At the tail of a quadcopter a video antenna must stand clear of the battery and lean back 41° from upright. Design the bracket that carries it.

The datum is the top plate's upper face, midway between two M3 posts at y = ±11.5; x points backward. M3 × 10 button screws, heads 5.7 mm across, go down through your part and the 2.5 mm plate, and must enter the posts by 5 to 6 mm. The plate ends 4.5 mm behind the posts' centres.

The antenna screws onto an SMA bulkhead socket with a 6.35 mm thread. The socket comes from below, with an 8 mm hexagon under your part and an 8 mm nut above. The nut's seat is centred at x = 37, 37 mm up, square to the antenna. A thin cable reaches the socket from below and behind.

The antenna is 145 mm long and weighs 11 g. At 120 km/h the air pushes it with about 0.5 N, some 100 mm beyond the socket. It must not disturb the radio field. 12,000 a year, outdoors.

Plastic leaves the radio field alone, and the yearly number pays for a mould, so the brace is injection moulded in PA6.

It is an open frame: two legs lean back at 41° from a foot and meet in a 3 mm head. The opening between them is 14.4 mm wide, which passes the socket's hexagon, about 9.2 mm over its corners, and leaves room for the cable. Each leg is 3.3 mm wide and 6.5 mm deep, with the depth along the wind. The air's push gives 0.5 N × 150 mm = 75 N·mm at the foot, under 2 MPa on both legs. The foot reaches 4.8 mm past the plate's end, so the push tips it over that edge and pulls each screw with 75 N·mm / 4.5 mm / 2, about 8 N, which is little for an M3.

The head has a 6.5 mm hole in a 10.5 mm boss. The foot is 3.5 mm thick, with screw recesses 1.5 mm deep, so an M3 × 10 screw enters its post by 5.5 mm.

The back is flat but for the boss, which stands 2 mm out of it; the mould parts there and along the sole, and the sides taper by 1°. The recesses open forward to release. A slide forms the socket's hole; the two screw holes lie askew to both directions and are drilled.

The part in FreeCAD (millimetres):

```python
"""Antenna brace.

The part's origin lies on the top plate's upper face, 5 mm behind the line of the posts; its z leans back 41° from upright.
The constants count x from the quadcopter's middle, where the posts are at 83, and z from the ground.
"""

import math

import FreeCAD as App
import Part
from FreeCAD import Vector

PLATE = 2.5
BODY_H = 25  # length of the posts under the top plate
BUTTON_HEAD = 1.65  # the quadcopter stands on M3 button heads of this height
Z_UNDER = BUTTON_HEAD
Z_DECK = Z_UNDER + PLATE
Z_ARM = Z_DECK + PLATE
Z_TOP = Z_ARM + BODY_H
Z_ROOF = Z_TOP + PLATE
TAIL_POST = (83, 11.5)
LEAN = 41  # brace and video antenna, from upright
BRACE_X, BRACE_L, BRACE_W, BRACE_LEG, BRACE_HEAD = 88, 49, 21, (6.5, 3.3), (10.5, 3)
BRACE_FOOT_X, BRACE_FOOT_W, BRACE_FOOT_T = 79, 31.5, 3.5
BRACE_HOLE, BRACE_SINK, BRACE_ROOT = 3.4, (6.2, 1.5), 1.2
DRAFT = 1  # degrees
SMA_HOLE = 6.5


def pair(x, y):
    return [(x, y), (x, -y)]


MAST = App.Placement(Vector(BRACE_X, 0, Z_ROOF), App.Rotation(Vector(0, 1, 0), LEAN))  # z runs up the brace and the antenna
ROOF = MAST.inverse() * App.Placement(Vector(0, 0, Z_ROOF), App.Rotation())  # the top plate's face, as the brace sees it


def on_roof(shape):
    return shape.transformed(ROOF.toMatrix())


def outline(corners):
    """Closed wire through square corners, each given as (point, radius)."""
    points = [point for point, _ in corners]
    starts, ends, arcs = [], [], []
    for i, (point, radius) in enumerate(corners):
        before = (points[i - 1] - point).normalize()
        after = (points[(i + 1) % len(points)] - point).normalize()
        start, end = point + before * radius, point + after * radius
        starts.append(start)
        ends.append(end)
        if radius:
            middle = point + (before + after) * (radius * (1 - math.sqrt(0.5)))
            arcs.append(Part.Arc(start, middle, end).toShape())
        else:
            arcs.append(None)
    edges = []
    for i, arc in enumerate(arcs):
        if arc:
            edges.append(arc)
        edges.append(Part.LineSegment(ends[i], starts[(i + 1) % len(starts)]).toShape())
    return Part.Wire(edges)


def leg_profile(x, inset):
    """The legs and the head between them, drawn in by inset."""
    outer = BRACE_W / 2 - inset
    inner = BRACE_W / 2 - BRACE_LEG[1] + inset
    top = BRACE_L - inset
    ceiling = BRACE_L - BRACE_HEAD[1] + inset
    root = BRACE_ROOT + inset
    return outline([
        (Vector(x, -outer, -BRACE_W), 0),
        (Vector(x, -outer, top), 0),
        (Vector(x, outer, top), 0),
        (Vector(x, outer, -BRACE_W), 0),
        (Vector(x, inner, -BRACE_W), 0),
        (Vector(x, inner, ceiling), root),
        (Vector(x, -inner, ceiling), root),
        (Vector(x, -inner, -BRACE_W), 0),
    ])


def foot_profile(z, inset):
    x1, x2 = BRACE_FOOT_X + inset, BRACE_FOOT_X + BRACE_FOOT_W - inset
    y = BRACE_FOOT_W / 2 - inset
    return outline([(Vector(*p, z), 1 - inset) for p in [(x1, -y), (x2, -y), (x2, y), (x1, y)]])


def recess_profile(x, y, z, radius):
    front = x + BRACE_SINK[0] / 2 - 2 * BRACE_SINK[0]
    a, b = Vector(front, y - radius, z), Vector(x, y - radius, z)
    c, d = Vector(x, y + radius, z), Vector(front, y + radius, z)
    return Part.Wire([
        Part.LineSegment(a, b).toShape(),
        Part.Arc(b, Vector(x + radius, y, z), c).toShape(),
        Part.LineSegment(c, d).toShape(),
        Part.LineSegment(d, a).toShape(),
    ])


def brace_moulding():
    """z runs up its legs. It tapers forward from its back, where the mould parts; the back is flat but for the boss."""
    back, (boss, head), (sink, sunk) = BRACE_LEG[0] / 2, BRACE_HEAD, BRACE_SINK
    slope = math.tan(math.radians(DRAFT))
    size = 4 * BRACE_L  # of the blocks that trim the brace

    legs = Part.makeLoft([leg_profile(back, 0), leg_profile(-back, BRACE_LEG[0] * slope)], True, True)
    legs = legs.cut(on_roof(Part.makeBox(size, size, size, Vector(BRACE_X - size / 2, -size / 2, 1 - size))))

    foot = Part.makeLoft([foot_profile(0, 0), foot_profile(BRACE_FOOT_T, BRACE_FOOT_T * slope)], True, True)
    brace = legs.fuse(on_roof(foot)).removeSplitter()

    # round the roots of the legs, on the foot's upper face
    up = ROOF.Rotation.multVec(Vector(0, 0, 1))
    roots = [
        e for e in brace.Edges
        if abs(e.CenterOfMass.dot(up) - BRACE_FOOT_T) < 0.01
        and abs(e.CenterOfMass.x) < back + 0.1
        and abs(e.CenterOfMass.y) < BRACE_W / 2 + 0.1
    ]
    brace = brace.makeFillet(BRACE_ROOT, roots)

    # the screw heads' recesses open forward, for the mould
    flare = sunk * math.tan(math.radians(2 * DRAFT))
    for x, y in pair(*TAIL_POST):
        recess = Part.makeLoft([
            recess_profile(x, y, BRACE_FOOT_T - sunk, sink / 2),
            recess_profile(x, y, BRACE_FOOT_T, sink / 2 + flare),
        ], True, True)
        brace = brace.cut(on_roof(recess))

    brace = brace.cut(Part.makeBox(size, size, size, Vector(back, -size / 2, -size / 2)))

    base = Vector(0, 0, BRACE_L - head)
    brace = brace.fuse(Part.makeCylinder(boss / 2, head, base)).removeSplitter()
    return brace.cut(Part.makeCylinder(SMA_HOLE / 2, head, base))


brace = brace_moulding()
for x, y in pair(*TAIL_POST):
    brace = brace.cut(on_roof(Part.makeCylinder(BRACE_HOLE / 2, BRACE_FOOT_T, Vector(x, y, 0))))

result = brace.removeSplitter()
Part.show(result)
```
